- This ring carries the foot of a glass column and holds its bottom closure.
- Heights are from its underside; angles start at the right, with the carrier at 90°.
- Glass: 160 mm outside, in a plastic ring of 162.7 mm that stands at 13 mm. It presses down with 2.4 kN.
- Six 10 mm tie rods stand at 22 mm, on radius 104 mm from 0°. M6 cap screws from below pull each with 2.45 kN.
- Bottom plate: 192 mm across, inner face at 9 mm. Six M6 screws on radius 89 mm, from 30°, pull 2.05 kN each and reach 10 mm past that face.
- On the plate lies a plastic plug of 139.4 mm. Its foot, 145 × 2 mm, must be trapped.
- A bracket bolts to the underside with two M8, 30 mm either side of centre and 103 mm back.
- Room: the carrier is 119 mm behind the axis.
- Salt, sodium hydroxide, ethanol; 2 to 30 °C.
- 100 a year.

Everything here is concentric, so I turn it from a 316L ring, then drill and tap it and electropolish it for the salt and caustic.

From above, a recess of 163 mm takes the glass in its plastic ring and leaves 1.5 mm between glass and steel. From below, a recess of 192.2 × 9 mm centres the bottom plate. A step of 146 mm, 2 mm deeper, takes the plug's foot. The bore of 141.6 mm lets the plug through but stops the foot, so the plate traps it.

Between the recesses a 4 mm ledge carries the glass. Its 2.4 kN shears π × 163 × 4 = 2,050 mm², only 1.2 MPa.

The plate's screws pull where the ring is still 13 mm thick, enough for their 10 mm of thread. The rod screws sit in 11 mm sinks, 6.2 mm deep, so their heads lie just below the underside. The sinks stay 1.9 mm clear of the chamfered edge of the plate's recess. An outside of 235 mm leaves 8 mm of rim beyond them and clears the carrier by 1.5 mm.

The model, in OpenSCAD:

```openscad
// Lower flange.

$fn = 96;

FLANGE_D = 235;
FLANGE_T = 22;
EDGE = 0.5;
RECESS_D = 163;
LOWER_SEAT = 13;
ROD_N = 6;
ROD_R = 104;
SINK_D = 11;
SINK_H = 6.2;
BOLT_X = 30;
BOLT_Y = 103;
MOUTH_D = 141.6;
BOTTOM_D = 192;
BOTTOM_SEAT = 9;
BOTTOM_SCREW_R = 89;
BOTTOM_SCREW_N = 6;
DISC_PLAY = 0.2;
FOOT_T = 2;
FOOT_SEAT_D = 146;
eps = 0.01;

module circle_of(r, n, start = 0) {
    for (k = [0 : n - 1])
        rotate([0, 0, start + 360 * k / n])
            translate([r, 0, 0])
                children();
}

module through_hole(d) {
    translate([0, 0, -eps])
        cylinder(d = d, h = FLANGE_T + 2 * eps);
}

module flange_body() {
    flange_r = FLANGE_D / 2;
    bottom_r = (BOTTOM_D + DISC_PLAY) / 2;

    rotate_extrude($fn = 360)
        polygon([
            [MOUTH_D / 2, BOTTOM_SEAT + FOOT_T],
            [FOOT_SEAT_D / 2, BOTTOM_SEAT + FOOT_T],
            [FOOT_SEAT_D / 2, BOTTOM_SEAT],
            [bottom_r, BOTTOM_SEAT],
            [bottom_r, EDGE],
            [bottom_r + EDGE, 0],
            [flange_r - EDGE, 0],
            [flange_r, EDGE],
            [flange_r, FLANGE_T - EDGE],
            [flange_r - EDGE, FLANGE_T],
            [RECESS_D / 2, FLANGE_T],
            [RECESS_D / 2, LOWER_SEAT],
            [MOUTH_D / 2, LOWER_SEAT]
        ]);
}

difference() {
    flange_body();

    circle_of(ROD_R, ROD_N) {
        through_hole(6.6);
        translate([0, 0, -eps])
            cylinder(d = SINK_D, h = SINK_H + eps);
    }

    circle_of(BOTTOM_SCREW_R, BOTTOM_SCREW_N, 30)
        through_hole(6); // M6

    for (x = [-BOLT_X, BOLT_X])
        translate([x, BOLT_Y, 0])
            through_hole(8); // M8
}
```
